- Foot of the post that carries the middle bearing of a shear's eccentric shaft. Through it the bearing is brought up to the shaft, level and in line.
- Zero is the post's axis: x along the shaft, y across it.
- On top stands the post, a steel bar of 30 mm in x and 90 mm in y, to be joined permanently.
- Four M12 studs rise from a floor plate, 66 mm apart in x and 126 mm in y. Each has a nut below and one above, 18 mm across flats.
- The foot's underside is to lie about 35 mm above the floor; the floor plate's top is at 15 mm.
- Two floor anchors stand at y -140 and y 140, with 44 mm washers. They must stay reachable from above.
- A full cut lifts the post by up to 2.7 kN (estimate).
- 60 a year, for a dusty indoor workshop.

Four studs and a post need only a flat plate. This one is 100 x 160 x 15 mm in S235, laser cut, drilled and welded under the post.

The holes are 13.5 mm on M12 studs. That play lets the foot shift 0.75 mm each way, so that the bearing finds the shaft's line before the nuts are tightened. Height and tilt come from the nuts below.

A nut measures 20.8 mm over its corners. The plate extends 17 mm past each stud's axis, so every nut bears fully. Toward the post's corner 15 mm remain for the weld. The ends, at 80 mm, stay 38 mm clear of the anchors' washers.

Strength does not set the thickness. Two studs hold 1.35 kN, 18 mm from the post's face, which gives 1,350 x 18 / (100 x 15² / 6) = 6.5 N/mm². The corners have a 4 mm radius.

The part in FreeCAD (millimetres):

```python
"""Middle plate."""

import FreeCAD as App
import Part
from FreeCAD import Vector

SIDES = (-1, 1)
CLEAR = {4: 4.5, 5: 5.5, 6: 6.6, 8: 9, 10: 11, 12: 13.5, 16: 17.5}  # ISO 273 clearance holes
MID_PLATE = (100, 160, 15)
MID_STUDS = (66, 126)


def corners(pitch, z=0, middle=(0, 0)):
    return [Vector(middle[0] + i * pitch[0] / 2, middle[1] + k * pitch[1] / 2, z) for i in SIDES for k in SIDES]


size = MID_PLATE
studs = MID_STUDS

plate = Part.makeBox(*size, Vector(-size[0] / 2, -size[1] / 2, 0))
plate = plate.makeFillet(4, [e for e in plate.Edges if e.BoundBox.ZLength > size[2] / 2])
plate = plate.cut([Part.makeCylinder(CLEAR[12] / 2, size[2], point) for point in corners(studs)])

result = plate
Part.show(result)
```
